- Holds a toy robot's arm away from its side plate, and is the face that the arm turns against. It shows as a coloured shoulder.
- Datum: the plate's painted outer face. An M4 stud stands out 13.4 mm from it, locked by a hexagon nut 7 mm across flats and 2 mm high, which stays in place.
- Outside the spacer come the arm's 0.8 mm steel bracket, a spring washer 0.26 mm high and a 5 mm high nut. The stud should pass that nut by two pitches (1.4 mm).
- 10 mm below the stud, a rod end stands 4.0 mm out of the plate. The arm has to swing past it.
- The washer presses with 39 N. The joint must hold 0.03 N m, and the paint must not be rubbed.
- 100,000 a year, indoors.

The locking nut is in the way, so I use it as the seat. A hexagon pocket, 7.2 mm across flats and 1.7 mm deep, fits over the 2 mm nut. The spacer stands on the nut, stays 0.3 mm clear of the paint, and can't turn with the arm.

At 5.5 mm long it ends 5.8 mm from the plate. The arm passes the rod end with about 1.8 mm to spare, and the stud still shows 1.5 mm beyond the outer nut.

The diameter is 10.5 mm, which leaves about 1 mm of wall outside the pocket's corners, and less where the back edge is rounded. A 1.8 mm radius in front leaves a flat ring at about 2.7 mm mean radius. With friction at 0.2 this face gives 39 × 0.2 × 2.7 = 21 N mm, and the washer's inner edge adds about 16, so the joint holds some 0.037 N m.

It is ABS, injection moulded in yellow. It parts at its widest line, and the core forms pocket and bore, with 1° of draft.

The model, in build123d:

```python
"""Shoulder spacer. z = 0 is its back, 0.3 mm out from the plate's painted face, and z points outward to the arm."""

import math
from build123d import *

HOLE = 4.2  # clearance for M4
SPACER_D, SPACER_L, SPACER_EDGE, SPACER_BACK_EDGE = 10.5, 5.5, 1.8, 0.8
POCKET_AF, POCKET_DEPTH = 7.2, 1.7  # the spacer sits on the stud's jam nut, clear of the paint
DRAFT = 1


def tan(angle):
    return math.tan(math.radians(angle))


draft = SPACER_L * tan(DRAFT)
with BuildPart() as spacer:
    with BuildSketch(Plane.XZ) as section:
        Polygon((HOLE / 2 + draft, 0), (SPACER_D / 2, 0), (SPACER_D / 2 - draft, SPACER_L), (HOLE / 2, SPACER_L), align=None)
        fillet(section.vertices().group_by(Axis.Y)[-1].sort_by(Axis.X)[-1], SPACER_EDGE)
        fillet(section.vertices().group_by(Axis.Y)[0].sort_by(Axis.X)[-1], SPACER_BACK_EDGE)
    revolve(axis=Axis.Z)
    with BuildSketch():
        RegularPolygon(POCKET_AF / 2, 6, major_radius=False)
    extrude(amount=POCKET_DEPTH, taper=DRAFT, mode=Mode.SUBTRACT)

result = spacer.part
```
